Design the insert that is cast into the polyurethane neck of a suction cup, so that the cup can be screwed onto a reusable connector. The connector's flange, 30 mm across, is the datum and the insert seats on it; a male M16 × 1 spigot rises from it, with full thread from 1.5 to 5.4 mm. The neck is 42.5 mm across, and its sealing ridge presses on the flange from 23.2 mm diameter outward, so the insert must stay inside that at the datum. Higher up it may spread to 38 mm, but must end below 6 mm to stay covered. It passes a pull of 173 N, away from the flange, from the polyurethane to the thread, and is tightened with 4 N·m, on sheet-metal lines where oil gets in. Battery plants allow under 1% each of copper, zinc and nickel in any metal. The yearly need is 10,000, and each is scrapped with its worn cup.

Polyurethane is weak beside metal, so the pull needs a broad face to bear on. Near the flange there is no room for one, so a 21 mm hub rises past the sealing ridge and carries a disc 35 mm across and 1.6 mm thick. Less its holes, the disc's underside offers 573 mm², and 173 N makes 0.30 MPa.

With the whole pull at the disc's edge, 7 mm out from the hub, bending is about 43 MPa, low for 6061-T6. That alloy also keeps within the limits on copper, zinc and nickel.

Six 3 mm holes on a 29 mm circle let the polyurethane run through and key itself, so the hold does not rest on the bond alone when oil is about. The disc's edges and the root at the hub have 0.5 mm radii.

At 5.4 mm long, the hub engages about four turns. Since the part is scrapped with the cup, it is kept to one chucking for turning and tapping, then drilling and anodising.

The part in build123d (millimetres):

```python
"""Collar. Origin: the end of the hub."""

from build123d import *

SPIGOT_D = 16
COLLAR_D, COLLAR_T, COLLAR_R = 35, 1.6, 0.5  # the disc; it also backs the polyurethane pads above it, which stop a soft workpiece drawn into the cup
HUB_D, HUB_L, HUB_LEAD = 21, 5.4, 0.3
KEY_HOLES, KEY_HOLE_D, KEY_CIRCLE = 6, 3, 29


def section(corners):
    """The sketch of a half section, through corners (r, z, fillet radius)."""
    with BuildSketch(Plane.XZ) as sketch:
        with BuildLine():
            Polyline(*[corner[:2] for corner in corners], close=True)
        make_face()
        for r, z, radius in corners:
            if radius:
                fillet(sketch.vertices().sort_by_distance((r, z, 0))[0], radius)
    return sketch.sketch


def collar_corners():
    """The collar's outside from the end of the hub to the top."""
    return [
        (HUB_D / 2 - HUB_LEAD, 0, 0),
        (HUB_D / 2, HUB_LEAD, 0),
        (HUB_D / 2, HUB_L - COLLAR_T, COLLAR_R),
        (COLLAR_D / 2, HUB_L - COLLAR_T, COLLAR_R),
        (COLLAR_D / 2, HUB_L, COLLAR_R),
    ]


bore = [(SPIGOT_D / 2, HUB_L, 0), (SPIGOT_D / 2, HUB_LEAD, 0), (SPIGOT_D / 2 + HUB_LEAD, 0, 0)]
with BuildPart() as collar:
    revolve(section(collar_corners() + bore), Axis.Z)
    # Key holes.
    with PolarLocations(KEY_CIRCLE / 2, KEY_HOLES):
        Hole(KEY_HOLE_D / 2)

result = collar.part
```
